Two antenna covers are bolted through the 2.4 mm plastic lid of a control box, each on a sponge gasket. This part lies under the lid and takes the nuts.

Datum: the larger cover's axis; x and y along the lid's sides.
- Eight M3 screws on a 114 mm circle, the first at 22.5 degrees.
- Three M3 screws on a 28 mm circle round (-47, 76), the first at 0 degrees.
- The gaskets cover 102 to 122 mm and 14 to 36 mm across, and push back with about 45 N a screw. The lid must stay flat under them.
- Keep clear for leads and nuts: 60 mm across at the datum, 12 mm at the second axis.
- Two modules, 50 x 30 mm, are stuck to the lid at (0, -78) and (25, 78), long side along x.
- The lid is 136 x 196 mm inside, centred on the datum.
- 50 a year.

Plastic creeps under nuts and bows between screws, and then a gasket leaks. A metal plate cures both. It is 2 mm 5052 aluminium, lasered and tumbled to take off the burrs.

Under the large gasket it is a ring from 100 to 124 mm, so the whole seal has metal beneath it. Between two screws the ring spans 44 mm and is 12 mm wide. With 45 N spread over that span it bows about 0.02 mm, nothing to a sponge squeezed by 1 mm.

Under the small cover it is a 38 mm disc with a 14 mm hole, which lets the antenna's nut through. A 12 mm strip joins disc and ring, so there is one piece to hold up while eleven nuts go on, and it can't be fitted the wrong way round.

The screw holes are 3.4 mm. The 100 mm opening leaves the antenna's leads free, and the outline passes both modules.

The part in build123d (millimetres):

```python
"""Backing plate. Keeps the lid flat under both gaskets, and the nuts off the plastic."""

from math import atan2, cos, degrees, radians, sin
from build123d import *

UP = (0, 0, 1)
CLEAR = {2.2: 2.6, 2.9: 3.3, 3: 3.4, 4: 4.5, 4.2: 4.6, 5: 5.5, 6: 6.6}  # clearance holes
CONE_FLANGE = 124
CONE_PCD = 114
WHIP_AT = (-47, 76)
WHIP_FLANGE = 38
WHIP_PCD = 28
CONE_SEAT = (122, 102)
WHIP_SEAT = (36, 14)
BACKING_T = 2  # the plate under the lid that takes the covers' nuts


def polar(r, angle):
    return r * cos(radians(angle)), r * sin(radians(angle))


def circle_of(d, count, start=0):
    return [polar(d / 2, start + 360 * k / count) for k in range(count)]


def pierced(shape, thickness, *holes):
    """A flat piece; each of holes is (diameter, places)."""
    with BuildPart() as piece:
        extrude(shape, thickness, dir=UP)
        for d, places in holes:
            with Locations(*places):
                Hole(d / 2)
    return piece.part


CONE_HOLES = circle_of(CONE_PCD, 8, 22.5)
WHIP_HOLES = circle_of(WHIP_PCD, 3, 0)
COVER_BOLTS = CONE_HOLES + [(WHIP_AT[0] + x, WHIP_AT[1] + y) for x, y in WHIP_HOLES]

with BuildSketch() as plan:
    Circle(CONE_FLANGE / 2)
    with Locations(WHIP_AT):
        Circle(WHIP_FLANGE / 2)
        Rectangle(WHIP_FLANGE, 12, degrees(atan2(WHIP_AT[1], WHIP_AT[0])), align=(Align.MAX, Align.CENTER))

result = pierced(plan.sketch, BACKING_T, (CONE_SEAT[1] - 2, [(0, 0)]), (WHIP_SEAT[1], [WHIP_AT]), (CLEAR[3], COVER_BOLTS))
```
